An instrument swings on a horizontal axis below a frame's top plate. A block at each end of the axis holds the bearing. Take x outward along the axis from the instrument's centre, y across it, and z up from it.

- The plate's underside is at z = 12.5 mm, and its outer edge at x = 220 mm.
- The swinging ring's face is at x = 172 mm. The bearing bush has a flange 4.7 mm thick that fills the gap to the block, with 0.3 mm of play.
- The bush's body is 14.08 mm in diameter and 20 mm long, and is pressed in.
- Two M8 bolts pass up through the plate at x = 197, y = ±25 mm. Under each head lie washers of 1.6 and 2 mm, up to 16 mm across.
- Two 6 × 20 mm dowels at x = 210, y = ±32 mm enter block and plate by 10 mm each.
- Load: 300 N up or down. Always wet with sea water.
- Twenty a year.

The load is light: 300 N over a 14 × 20 mm seat is 1.1 MPa. Plastic is enough, and acetal neither corrodes nor swells much in the sea. It is cut from 25 mm plate, so the bush's axis falls at mid-thickness, with 5.5 mm of wall above and below the seat.

The inner face stands at x = 177 mm, 5 mm from the ring, to suit the flange and its play. From there 43 mm reaches the plate's edge. A length of 80 mm leaves 5 mm outside the dowel holes.

The seat is a through hole of 14 mm with a 0.5 mm lead-in. Counterbores of 17 × 3.6 mm sink both washers and stay 9.5 mm from the seat. Dowel holes are 12 mm deep, 2 mm more than the pins need.

Counterbores, R3 edges and outline are all reached from the underside, so the block is routed upside down in one setting, then drilled in a jig.

The model, in build123d:

```python
"""Bearing block. The pitch axis is X; x = 0 is the thrust face."""

from build123d import *

PLATE_W = 440
EDGE_R = 3
CHAMFER = 0.5
RING_D = 345
RING_BORE = 290
COLLAR_D = 280
PIVOT_FLAT = 0.5  # lands for the bushes' flanges
PIVOT_GAP = (RING_BORE - COLLAR_D) / 2
BUSH_SEAT = 14
DOWEL_D = 6
DOWEL_DEPTH = 12
BLOCK_IN = RING_D / 2 - PIVOT_FLAT + PIVOT_GAP
BLOCK_W, BLOCK_L, BLOCK_T, BLOCK_CORNER = PLATE_W / 2 - BLOCK_IN, 80, 25, 5
BLOCK_BOLT_X, BLOCK_BOLT_Y, M8_HOLE = 197, 25, 9
BLOCK_DOWEL_X, BLOCK_DOWEL_Y = 210, 32
BLOCK_SINK_D, BLOCK_SINK_H = 17, 3.6  # takes the bolt's two washers


def dowel_hole():
    """A blind, reamed hole with a lead-in, at the present locations."""
    CounterSinkHole(DOWEL_D / 2, DOWEL_D / 2 + CHAMFER, DOWEL_DEPTH, 90)


with BuildPart() as block:
    with BuildSketch():
        RectangleRounded(BLOCK_W, BLOCK_L, BLOCK_CORNER, align=(Align.MIN, Align.CENTER))
    extrude(amount=BLOCK_T / 2, both=True)
    fillet(block.edges().group_by(Axis.Z)[0], EDGE_R)
    with Locations(*[Pos(BLOCK_BOLT_X - BLOCK_IN, y, -BLOCK_T / 2) * Rot(180, 0, 0) for y in (-BLOCK_BOLT_Y, BLOCK_BOLT_Y)]):
        CounterBoreHole(M8_HOLE / 2, BLOCK_SINK_D / 2, BLOCK_SINK_H)
    with Locations(*[(BLOCK_DOWEL_X - BLOCK_IN, y, BLOCK_T / 2) for y in (-BLOCK_DOWEL_Y, BLOCK_DOWEL_Y)]):
        dowel_hole()
    with Locations(Rot(0, -90, 0)):
        CounterSinkHole(BUSH_SEAT / 2, BUSH_SEAT / 2 + CHAMFER, counter_sink_angle=90)

result = block.part
```
